A short shaft for the undriven end of a tumbling roller bracket. Positions run along its axis from the bracket's centre.

- Bracket: a steel block from 25 to 35.5 mm, with a reamed 10 mm hole. The stub must stay tight in it.
- Bearing: bore 10 mm, inner ring from 37.5 to 43.5 mm. The stub must enter it with a light push at assembly.
- Between them sits a wave washer, 10.2 by 16 mm, 0.8 mm high when fitted, which takes up end play with about 30 N. The stub has to support it.
- The housing's outer face is at 47 mm; nothing may stand out of it.
- Radial load at the bearing: about 90 N, turning.
- Needed: 600 a year.

At 90 N and a lever of 5 mm from block to bearing, a 10 mm shaft sees 450 N mm / 98 mm³ = 4.6 MPa. The bearing's bore sets the size, not strength, and plain C45 will do.

The stub is turned from both ends in a collet, with a collar between two diameters. The inner end is 10.03 mm for a press fit over 9 mm, after a 1 mm taper that starts it straight. The outer end is 10.00 mm, for the bearing.

The collar is 16 mm across, like the washer. It is pressed home against the block at 35.5 mm and ends at 36.7, which leaves exactly 0.8 mm for the washer before the inner ring. So the collar sets both the press depth and the spring's load.

The shaft stops at 46 mm, 1 mm inside the housing's face, with a small chamfer to enter the bearing.

The part in build123d (millimetres):

```python
"""Idle stub."""

import math
from build123d import *

POCKET_Y = 39
REAR_FLAT = 47
BLOCK_IN = 25
BLOCK_OUT = 35.5
STUB_SPRING = (10.2, 16, 0.2, 0.8)  # a wave washer takes up the bracket's end play: bore, outside, sheet, fitted height
STUB_D = 10
STUB_FIT = 0.03  # a stub or spigot is this much over its bore


def drill(holes):
    """Cuts holes from the part that is being built; threads are plain, at their major diameter."""
    tools = []
    for h in holes:
        r, mouth = h.d / 2, (h.tap or h.d) / 2
        wall = [(h.sink / 2, 0), (mouth, h.sink / 2 - mouth)] if h.sink else [(mouth, 0)]
        wall += [(mouth, h.tap_depth), (r, h.tap_depth), (r, h.depth)] if h.tap and h.blind else [(mouth, h.depth)]
        tip = h.depth + r * math.tan(math.radians(31)) * h.blind
        tools.append(Plane(h.at, z_dir=h.along) * Solid.revolve(section([(0, 0), *wall, (0, tip)]), 360, Axis.Z))
    add(tools, mode=Mode.SUBTRACT)


def section(profile):
    """Half of a turned piece, from (radius, z) corners taken anticlockwise; a third figure is the radius of the arc that leads there."""
    edges = []
    for a, b in zip(profile, [*profile[1:], profile[0]]):
        p, q = Vector(a[0], 0, a[1]), Vector(b[0], 0, b[1])
        if len(b) > 2:
            sag = b[2] - math.copysign(math.sqrt(b[2] ** 2 - (q - p).length ** 2 / 4), b[2])
            edges.append(Edge.make_three_point_arc(p, (p + q) / 2 + Vector(q.Z - p.Z, 0, p.X - q.X).normalized() * sag, q))
        else:
            edges.append(Edge.make_line(p, q))
    return Face(Wire(edges))


def stub_profile(end, collar_d, collar):
    """Pressed into the end block up to its collar."""
    r = STUB_D / 2
    return [(0, BLOCK_IN + 0.5), (r - 0.4, BLOCK_IN + 0.5), (r + STUB_FIT / 2, BLOCK_IN + 1.5), (r + STUB_FIT / 2, BLOCK_OUT), (collar_d / 2, BLOCK_OUT), (collar_d / 2, collar), (r, collar), (r, end - 0.5), (r - 0.5, end), (0, end)]


RING_FACE = POCKET_Y - 1.5  # the bearing's inner ring starts here; the wave washer lies between it and the collar
IDLE_COLLAR = RING_FACE - STUB_SPRING[3]
IDLE_STUB_PROFILE = stub_profile(REAR_FLAT - 1, STUB_SPRING[1], IDLE_COLLAR)
profile = IDLE_STUB_PROFILE
holes = ()

with BuildPart() as piece:
    revolve(section(profile), Axis.Z)
    if holes:
        drill(holes)

result = piece.part
```
